On a lamp's deck a dummy radio tube stands on a pedestal, and this piece joins the two. From the pedestal's top, 17 mm across, an M6 x 1 stud rises 12 mm; screwing this piece onto it also clamps the pedestal to the deck. The glass tube is 19 mm across, with seven pins on a 9.5 mm circle, each 1 mm thick and 6.5 mm long, which are to be bedded in silicone, unwired. The lamp's glass cover leaves 19 mm from the stud's axis. It should look like a piece of old radio gear. Quantity: 100 a year.

The holder is a nut below and a cup above, so its height follows from the two. I turn it from brass C360 bar, 21.5 mm high, and lacquer it bright.

The lower 13.5 mm is tapped M6 right through into the cup; the stud enters 12 mm and stops 1.5 mm short of the cup's floor. The cup is 12.5 mm across and 8 mm deep. The pins span 10.5 mm, so they have 1 mm all round and 1.5 mm below for the silicone, with no need to line them up.

The tube's base rests on the rim, whose flat is 19 mm across like the glass. A rounded bead of 21.4 mm frames it. Below that a 16 mm neck leaves 1.75 mm of wall round the cup.

Two fins, 25 mm across and 0.8 mm thick, recall the cooling fins of old apparatus and do nothing else. They stay more than 6 mm inside the cover.

The part in OpenSCAD (millimetres):

```openscad
// Tube holder.

$fn = 96;

STUD_D = 6;
// two thin fins on the radio tube's holder
FIN_R = 12.5;
FIN_ROOT = 9;
FIN_T = 0.8;
FIN_Z = [1.2, 4.7];
// outline as [x, z, corner radius]; the two ends are sharp
TUBE_HOLDER = [
    [FIN_ROOT, 0],
    for (z = FIN_Z) each [
        [FIN_ROOT, z, 0.6],
        [FIN_R, z, 0.3],
        [FIN_R, z + FIN_T, 0.3],
        [FIN_ROOT, z + FIN_T, 0.6]
    ],
    [FIN_ROOT, 8, 0.8],
    [8, 8.5, 0.6],
    [8, 16, 1],
    [10.7, 17.5, 2],
    [10.7, 20.5, 2],
    [9.5, 21.5]
];
// takes the radio tube's pins and their silicone bed
PIN_ROOM_D = 12.5;
PIN_ROOM_H = 8;

eps = 0.01;

function xz(row) = [row[0], row[1]];
function unit(v) = v / norm(v);

// The arc that rounds the corner at a row, as a list of points.
function rounded(before, row, after) =
    let (
        corner = xz(row),
        r = row[2],
        back = unit(xz(before) - corner),
        ahead = unit(xz(after) - corner),
        half = acos(back * ahead) / 2,
        inward = unit(back + ahead),
        centre = corner + inward * r / sin(half),
        middle = atan2(-inward[1], -inward[0]),
        sweep = -sign(cross(back, ahead)) * (180 - 2 * half),
        steps = ceil($fn * abs(sweep) / 360)
    )
    [for (i = [0 : steps])
        let (a = middle + sweep * (i / steps - 0.5))
        centre + r * [cos(a), sin(a)]];

// The half section between an outline and the Z axis.
module profile(rows) {
    last = len(rows) - 1;
    polygon([
        [0, rows[0][1]],
        xz(rows[0]),
        for (i = [1 : last - 1]) each rounded(rows[i - 1], rows[i], rows[i + 1]),
        xz(rows[last]),
        [0, rows[last][1]]
    ]);
}

module tube_holder() {
    top = TUBE_HOLDER[len(TUBE_HOLDER) - 1][1];
    rotate_extrude()
        difference() {
            profile(TUBE_HOLDER);
            translate([-eps, -eps])
                square([STUD_D / 2 + eps, top + 2 * eps]);
            translate([-eps, top - PIN_ROOM_H])
                square([PIN_ROOM_D / 2 + eps, PIN_ROOM_H + eps]);
        }
}

tube_holder();
```
